The battery of a robotic mower goes in from below, and this cover closes its well against a garden hose and carries the pack. Heights are from the ground, y rearward from the axle. The belly's flat face is at z 45. The well's mouth is 82 mm wide, from y -47 to 53, with 6 mm corners. Bosses for 3.9 mm screws lie at x ±54, y -44 and 52. A closed-cell foam gasket, 3 mm thick and 7 mm wide, runs round the mouth and must be squeezed to 2 mm. The pack weighs 7 N, stands at z 52 and is pressed down with a further 20 N. Nothing but screw heads may hang below z 38. We need 20,000 a year.

The cover has to stay flat between four corner screws, or the gasket leaks midway. Glass-filled PP is stiff and does not mind water.

The plate is 126 × 122 mm and 2.8 mm thick, with its outer face at z 40.2. A rim 9 mm high enters the well with about 0.4 mm of room a side. It locates the cover while the screws are started, and stiffens the plate just inside the gasket.

Two ribs along and four across, 1.9 mm thick, stand as high as the rim. The pack rests on them at z 52, so its 27 N goes into a grid and not a bare plate.

Round each screw a pad 2 mm high meets the belly. It stops the gasket at 2 mm however hard the screw is driven, and the screws lie outside the gasket, so their holes need no seal.

CAD program (CadQuery, mm):

```python
"""Battery hatch."""

import cadquery as cq

WALL = 2.8
BIG_CLEAR = 4.3
BELLY_Z = 45
POCKET_WIDTH, POCKET_LENGTH, POCKET_RADIUS = 82, 100, 6
POCKET_Y = 3
PACK_Z = 52
HATCH_WIDTH, HATCH_LENGTH, HATCH_RADIUS = 126, 122, 14
HATCH_Y = 4
HATCH_SCREWS = [(54, -44), (-54, -44), (54, 52), (-54, 52)]
HATCH_GAP = 2


def pocket(by):
    """The outline of the pocket, moved inward."""
    return (
        cq.Sketch()
        .rect(POCKET_WIDTH - 2 * by, POCKET_LENGTH - 2 * by)
        .vertices()
        .fillet(POCKET_RADIUS - by)
    )


top = BELLY_Z - HATCH_GAP
height = PACK_Z - top

plate = (
    cq.Workplane("XY", origin=(0, HATCH_Y, top - WALL))
    .box(HATCH_WIDTH, HATCH_LENGTH, WALL, centered=(True, True, False))
    .edges("|Z")
    .fillet(HATCH_RADIUS)
)

# a deep rim locates it in the well, and with its ribs carries the pack
cavity = (
    cq.Workplane("XY", origin=(0, POCKET_Y, PACK_Z))
    .workplane(invert=True)
    .placeSketch(pocket(2.4))
    .extrude(height, taper=1.2)
)
rim = (
    cq.Workplane("XY", origin=(0, POCKET_Y, top))
    .placeSketch(pocket(0.4))
    .extrude(height, taper=1.2)
    .cut(cavity)
)
long_ribs = (
    cq.Workplane("XY", origin=(0, 0, top))
    .pushPoints([(-13, POCKET_Y), (13, POCKET_Y)])
    .rect(1.9, POCKET_LENGTH - 2 * 1.6)
    .extrude(height, taper=0.6)
)
cross_ribs = (
    cq.Workplane("XY", origin=(0, 0, top))
    .pushPoints([(0, y) for y in (-27, -7, 13, 33)])
    .rect(POCKET_WIDTH - 2 * 1.6, 1.9)
    .extrude(height, taper=0.6)
)

# limit the gasket's squeeze
pegs = (
    cq.Workplane("XY", origin=(0, 0, top))
    .pushPoints(HATCH_SCREWS)
    .circle(7.6 / 2)
    .extrude(HATCH_GAP)
)

hatch = (
    plate.union(rim)
    .union(long_ribs)
    .union(cross_ribs)
    .union(pegs)
    .copyWorkplane(cq.Workplane("XY", origin=(0, 0, BELLY_Z)))
    .pushPoints(HATCH_SCREWS)
    .hole(BIG_CLEAR)
)

result = hatch
```
